This part carries the rotor and propeller of a small brushless motor, up to 55,000 rpm, with 12 mN m of torque and 1.7 N of upward pull. Taking the motor's underside as zero, it runs in two bearings with 1.5 mm bores at 0 to 2 mm and 4 to 6 mm. The rotor's 1.47 mm bore is pressed on just above them, up to 8.5 mm, where the propeller rests. The propeller's hub grips only from 11.3 mm upward, in a 1.41 mm hole that ends at 14.1 mm. Below the bearings, a 0.3 mm washer and a size 1.2 E-clip, 0.3 mm thick, keep the rotor from lifting out; nothing may reach lower than -2 mm. Crashes strike the propeller directly. 6,000 a year.

One plain diameter serves all four neighbours, so the shaft can be ground along its whole length. At 1.49 mm it slides through the bearings, while the rotor's smaller bore grips it.

It is 15 mm long, from -1.4 to 13.6 mm. The top gives the propeller 2.2 mm of grip below the chamfer and stops short of the end of its hole. The bottom stays above the -2 mm limit.

The only cut is the clip's groove, 1.2 mm across and 0.5 mm wide. Its lower flank carries the pull and sits so that clip and washer leave 0.1 mm of end float. No driving torque passes through this thin section.

Torque stresses the full diameter to 16 x 12 / (π x 1.49³) = 18 MPa, so crashes matter more. I keep it solid and use hardened 420 stainless. Drawn wire is turned, hardened and then ground.

The model, in FreeCAD:

```python
"""Shaft. Plain and solid. It is pressed into the rotor from below, until a gauge that stands in its groove meets the end of the rotor's boss, which faces the upper bearing."""

import FreeCAD as App
import Part
from FreeCAD import Vector

BEARING_BORE = 1.5
SHAFT_D, SHAFT_Z, SHAFT_L, SHAFT_CHAMFER = BEARING_BORE - 0.01, -1.4, 15, 0.1  # slides in its bearings
WASHER_T = 0.3
END_FLOAT = 0.1
CLIP_T = 0.3
GROOVE_D = 1.2
GROOVE_W = 0.5  # wider than the clip, which bears on its lower flank
GROOVE_Z = -END_FLOAT - WASHER_T - CLIP_T

shaft = Part.makeCylinder(SHAFT_D / 2, SHAFT_L, Vector(0, 0, SHAFT_Z))
rims = [e for e in shaft.Edges if isinstance(e.Curve, Part.Circle)]
shaft = shaft.makeChamfer(SHAFT_CHAMFER, rims)

groove = Part.makeCylinder(SHAFT_D, GROOVE_W, Vector(0, 0, GROOVE_Z))
groove = groove.cut(Part.makeCylinder(GROOVE_D / 2, GROOVE_W, Vector(0, 0, GROOVE_Z)))
shaft = shaft.cut(groove)

result = shaft
Part.show(result)
```
